The elbow housing of a welding robot has an L-shaped opening at its rear, behind a motor, that must be closed against spatter yet stay removable. Seen from behind, in mm to one side and up from the forearm's axis, the opening spans −150 to 88 and 5 to 91, with a lower leg from −150 to −24 that goes down to −57; beside that leg, from −15 sideways and −13 down, the housing's round hub stands out behind the rear face; M6 threads lie at (−145, −65), (−34, −65), (−145, 100), (−28, 100), (90, 100) and (90, −3). A cable grommet for a 76 mm hole belongs at (−103, 0) and a panel socket for a 41 mm hole at (22, 37), which carries the 400 V of two motors and whose plug is pulled by hand; 300 a year.

The housing's rear face is flat, so the cover can be too. I cut it by laser from 3 mm S235 sheet, tumble it and powder-coat it. No bend or tool is needed.

The outline follows the L of the opening and laps over it by 6 to 17 mm. A plain rectangle would run into the housing's hub beside the lower leg; the L clears it by 2 mm below and 3 mm at the side. The overall size is 266 × 181 mm, with 6 mm outer corners.

Six 6.6 mm holes match the threads. They stand near the corners of both legs.

The 41 mm hole takes the socket, which is clamped by its nut. The 3 mm sheet resists the hand that pulls the plug. The 76 mm hole lies where the two legs meet, behind the motor, and takes the grommet directly.

The socket carries 400 V, and the powder coat parts the cover from the earthed housing, so six plain screws wouldn't surely earth the cover. One of them therefore has a toothed M6 washer under its head, which bites through the coat to the steel; the screw leads on into the housing's thread. The washer goes back under its screw whenever the cover has been off.

The model, in build123d:

```python
"""Rear cover. X runs up and Y to the side; the forearm's axis lies at X = 185, Y = 0."""

from build123d import *

ELBOW_RISE = 185  # from the origin up to the forearm's axis
SIDE = Plane.XY  # the sheet's plane
CLEARANCE = {3: 3.4, 4: 4.5, 5: 5.5, 6: 6.6, 8: 9, 10: 11, 12: 13.5, 16: 17.5, 20: 22}
UP = (Align.CENTER, Align.CENTER, Align.MIN)
ORIGIN = [(0, 0)]
PLATE_T = 3
REAR_COVER = [(112, -161, 6), (293, -161, 6), (293, 105, 6), (174, 105, 6), (174, -18, 2), (112, -18, 6)]
REAR_GROMMET, WRIST_PLUG = (ELBOW_RISE, -103, 76), (222, 22, 41)  # place and hole: the way of the motor's plugs, which the grommet closes, and the socket
REAR_SCREW_AT = [(120, -145), (120, -34), (285, -145), (285, -28), (285, 90), (182, 90)]  # a toothed washer under one screw's head earths the cover


def outline(corners):
    """A polygon from corners (x, y, radius)."""
    with BuildSketch() as sketch:
        points = [c[:2] for c in corners]
        anticlockwise = sum(a[0] * b[1] - a[1] * b[0] for a, b in zip(points, points[1:] + points[:1])) > 0
        Polygon(*(points if anticlockwise else points[::-1]), align=None)
        for x, y, r in corners:
            if r:
                fillet(sketch.vertices().sort_by_distance((x, y, 0))[0], r)
    return sketch.sketch


def slab(shape, z0, z1, on=SIDE, edge=0):
    """A sketch extruded from z0 to z1, with both rims rounded if an edge radius is given."""
    with BuildPart() as body:
        extrude(on.offset(z0).location * shape, z1 - z0, dir=on.z_dir)
        if edge:
            ends = body.faces().filter_by(on).sort_by(Axis(on.origin, on.z_dir))
            fillet(ends[0].edges() + ends[-1].edges(), edge)
    return body.part


def disc(d, z0, z1, at=ORIGIN, on=SIDE, mode=Mode.ADD):
    with Locations([on.location * Pos(x, y, min(z0, z1)) for x, y in at]):
        Cylinder(d / 2, abs(z1 - z0), align=UP, mode=mode)


def plate(shape, thickness, *holes):
    """A flat piece with holes, each kind of them as (diameter, places)."""
    with BuildPart() as piece:
        add(slab(shape, 0, thickness))
        for d, at in holes:
            disc(d, 0, thickness, at, mode=Mode.SUBTRACT)
    return piece.part


result = plate(outline(REAR_COVER), PLATE_T, (CLEARANCE[6], REAR_SCREW_AT), *((d, [(x, y)]) for x, y, d in (REAR_GROMMET, WRIST_PLUG)))
```
